- Carries a buoyant ball on a pool cleaner and swings 20° between two stops.
- Datum: a 4 mm pin, crosswise, 13.2 mm below the surface of a hatch.
- The arm swings in a pocket 12.4 mm wide at the surface and 11.7 mm at the pin, with its floor 6.2 mm below the pin.
- Stops are at the surface: one edge 6 mm to the lower side of the pin, where the arm's root stands square to the hatch; the other 11.2 mm to the upper side.
- The ball is 59 mm across and lifts with about 0.85 N. It must give at least 0.08 N m about the pin when the arm lies level.
- Its socket: 14 mm at the mouth, narrowing 0.6° per side, 15 mm deep, with a 0.35 mm groove 10 mm in. The ball's centre is 28 mm beyond the mouth.
- Owners lift the cleaner by the ball: 15 N, also sideways.
- Chlorine and sun. Make 50,000 a year.

Lift times lever sets the length. With the ball's centre 135 mm from the pin, 0.85 N gives 0.11 N m, above the 0.08 asked.

The arm is a 12 mm rod in moulded PP: 35 mm straight at the root, then a 21° bend of 200 mm radius. A solid rod would sink as it cools, so a channel is cored from its back and leaves walls of about 4 mm. Lifting by the ball bends it over the upper stop: 15 × 117 = 1,760 N mm on about 96 mm³, or 18 MPa, which PP bears for a short lift.

The heel stays whole round its 4.2 mm hole and tapers to 10.8 mm, so the arm meets its stops at the surface and doesn't rub deeper in the pocket. At the other end a 17 mm cup backs the ball, and a 14 mm tapered stem fills the socket. The channel runs on through the stem and lets its bead spring into the groove.

The part in OpenSCAD (millimetres):

```openscad
// Float arm. The origin is the cup under the ball; the stem points along +Z.

$fn = 96;
eps = 0.01;

pin_d = 4;
pivot_z = -13;
pivot_l = 26;
arm_d = 12;
arm_straight = 35;
arm_bend_r = 200;
arm_bend = 21;
heel_d = 10.8;  // the arm tapers inside the hatch's pocket, so that it meets its stops at the surface
arm_cup_d = 17;
arm_cup_l = 14;
stem_d = 14;
stem_l = 14;
stem_taper = 0.6;
stem_play = 0.05;
bead_z = 10;  // the stem's bead snaps into a groove of the ball's socket
bead_h = 0.35;
rod_wall = 3.4;  // the arm is cored out from behind

arm_knee = [-arm_bend_r * (cos(arm_bend) - 1), -arm_bend_r * sin(arm_bend)];
arm_pivot = [arm_knee[0] + arm_straight * sin(arm_bend), arm_knee[1] - arm_straight * cos(arm_bend)];

function stem_r(z) = stem_d / 2 - z * tan(stem_taper);

// Section of the channel that cores a rod of diameter d. It opens toward +x.
module channel(d, out, corner = 2) {
    floor_x = rod_wall - d / 2;
    half = d / 2 - rod_wall;
    r = min(0.8 * half, corner);
    flare = (out - floor_x) * tan(3);
    offset(r) offset(delta = -r)
        polygon([[floor_x, -half], [out, -half - flare], [out, half + flare], [floor_x, half]]);
}

// Sweeps a section from the origin down along the bend; its +x faces the bend's centre.
module along_bend() {
    translate([arm_bend_r, 0, 0])
        rotate([-90, 0, 180])
            rotate_extrude(angle = arm_bend, $fn = 720)
                translate([arm_bend_r, 0]) mirror([1, 0]) children();
}

module at_root() {
    translate([arm_pivot[0], 0, arm_pivot[1]]) rotate([0, -arm_bend, 0]) children();
}

// Everything above a plane through the origin that leans by 2 degrees
module upper_half() {
    rotate([0, 2, 0]) translate([-100, -100, 0]) cube(200);
}

module arm_channel() {
    // in cup and stem, where it lets the bead spring in
    intersection() {
        translate([0, 0, -arm_cup_l])
            linear_extrude(arm_cup_l + stem_l + 1) channel(stem_d, stem_d);
        translate([0, 0, -arm_cup_l / 2]) upper_half();
    }
    along_bend() channel(arm_d - 1, arm_d);
    intersection() {
        at_root() linear_extrude(arm_straight + eps) channel(arm_d - 1, arm_d);
        translate([arm_pivot[0], 0, arm_pivot[1]])
            rotate([0, 2, 0]) translate([-100, -100, heel_d / 2]) cube(200);  // the heel stays whole
    }
}

// straight root with a round heel
module root() {
    rotate_extrude()
        polygon(concat(
            [[0, arm_straight + eps], [arm_d / 2, arm_straight + eps], [arm_d / 2, -pivot_z]],
            [for (i = [0:24]) heel_d / 2 * [cos(i * 90 / 24), -sin(i * 90 / 24)]]
        ));
}

module cup_and_stem() {
    rotate_extrude()
        polygon([
            [0, -arm_cup_l],
            [arm_d / 2 - 1, -arm_cup_l],
            [arm_cup_d / 2, -3],
            [arm_cup_d / 2, -0.1],
            [stem_r(0) - stem_play, 0],
            [stem_r(bead_z) - stem_play, bead_z + 0.15],
            [stem_r(bead_z) + bead_h, bead_z + 0.17],
            [stem_r(bead_z) + bead_h, bead_z + 1],
            [stem_d / 2 - 0.9, stem_l],
            [0, stem_l]
        ]);
}

difference() {
    union() {
        along_bend() circle(d = arm_d);
        at_root() root();
        cup_and_stem();
    }
    at_root() rotate([90, 0, 0]) cylinder(r = pin_d / 2 + 0.1, h = pivot_l, center = true);
    arm_channel();
}
```
